- The fixed body of a direct-drive drone motor. It carries the stator and the rotor's two bearings.
- Datum: its underside, which sits on a 3 mm plate. Four M4 x 10 screws come up through that plate on a 38 mm circle.
- Stator: bore 28 mm, 12 mm high, lower face at 13 mm, bonded on. Its windings hang down to 9.5 mm.
- Bearings: 10 x 22 x 6 mm, from 0.5 to 6.5 mm and from 24 to 30 mm, with spacers and a preload spring between them.
- The rotor's magnet ring, 87 mm outside, turns from 8 mm up. The rotor's roof is at 32.5 mm.
- Three phase leads leave sideways, 5 mm up.
- Thrust: 75 N upward, arriving at the upper outer ring; preload 120 N.
- Cooling air must rise through it. 240 a year.

Both bearings must share one axis, so I turn the part from 6061 and bore both seats in one cut. The upper seat is 21.982 mm and grips its ring. The lower is 22.01 mm, so that ring can slide under the preload. A 1.5 mm lip above the upper bearing takes the thrust. Its shear area is about 104 mm², so the stress is near 0.7 MPa.

The tube outside the bearings is 27.92 mm, which leaves a glue gap in the stator's bore. A 32 mm shoulder sets the stator at 13 mm.

Below that the base is mostly air. Ten 16 mm vents pierce a 2.5 mm floor, and scallops are milled between the screws. The 46 mm boss stays 7 mm high, which is all the thread that a 10 mm screw can use through the plate. The rim also ends at 7 mm, 1 mm under the magnet ring, and a 15 mm notch lets the leads out.

The part in build123d (millimetres):

```python
"""Motor base."""

from math import cos, radians, sin
from build123d import *

LEAD_IN = 0.4
MOTOR_D, BASE_RIM_H, BASE_FLOOR, BASE_RIM_W = 90, 7, 2.5, 1.2
BASE_BOSS_D, MOTOR_PCD, BASE_SHOULDER_D, BASE_NOTCH_W = 46, 38, 32, 15
BASE_VENTS, BASE_VENT_D, BASE_VENT_R, SCALLOP_W, SCALLOP_ARC = 10, 16, 33, 10, 34
SCALLOP_R = (BASE_SHOULDER_D + SCALLOP_W) / 2 + 0.5
BEARING_D = 22
BEARING_W = 6
BEARING_LOW = 0.5
BEARING_GAP = 17.5
LIP_T = 1.5
LIP_D = 19.5
BEARING_TOP = BEARING_LOW + 2 * BEARING_W + BEARING_GAP
SEAT_PRESS = 0.018
SEAT_SLIDE = 0.01
STATOR_BORE = 28
STATOR_Z = 13
GLUE_GAP = 0.08


def polar(r, angle, across=0):
    a = radians(angle)
    return r * cos(a) - across * sin(a), r * sin(a) + across * cos(a)


def ring(r, count, start=0):
    return [polar(r, start + k * 360 / count) for k in range(count)]


def sweep_of(r, angle):
    """An arc about the origin, even about +X."""
    return Edge.make_three_point_arc(polar(r, -angle / 2), (r, 0), polar(r, angle / 2))


def profile(points):
    """A face in the XZ plane through (radius, height) points, to be revolved about Z."""
    return Plane.XZ * Face(Wire.make_polygon([(*p, 0) for p in points]))


MOTOR_SCREWS = ring(MOTOR_PCD / 2, 4, 45)

r, seat, top = MOTOR_D / 2, (STATOR_BORE - GLUE_GAP) / 2, BEARING_TOP + LIP_T
tight, loose, step = (BEARING_D - SEAT_PRESS) / 2, (BEARING_D + SEAT_SLIDE) / 2, BEARING_TOP - BEARING_W
with BuildPart() as base:
    revolve(profile([(loose + LEAD_IN, 0), (r - 1, 0), (r, 1), (r, BASE_RIM_H), (BASE_SHOULDER_D / 2, BASE_RIM_H),
                     (BASE_SHOULDER_D / 2, STATOR_Z), (seat, STATOR_Z), (seat, top - 1), (seat - 1, top), (LIP_D / 2, top),
                     (LIP_D / 2, BEARING_TOP), (tight, BEARING_TOP), (tight, step), (loose, step - 1), (loose, LEAD_IN)]), Axis.Z)
    with BuildSketch(Plane.XY.offset(BASE_FLOOR)):
        Circle(r - BASE_RIM_W)
        with Locations((r, 0)):  # notch for the phase leads
            Rectangle(10, BASE_NOTCH_W)
        Circle(BASE_BOSS_D / 2, mode=Mode.SUBTRACT)
        with PolarLocations(0, len(MOTOR_SCREWS)):  # scallops between the screws
            SlotArc(sweep_of(SCALLOP_R, SCALLOP_ARC), SCALLOP_W)
    extrude(amount=BASE_RIM_H, mode=Mode.SUBTRACT)
    with Locations(ring(BASE_VENT_R, BASE_VENTS, 180 / BASE_VENTS)):
        Hole(BASE_VENT_D / 2)
    with Locations(MOTOR_SCREWS):
        Hole(4 / 2)

result = base.part
```
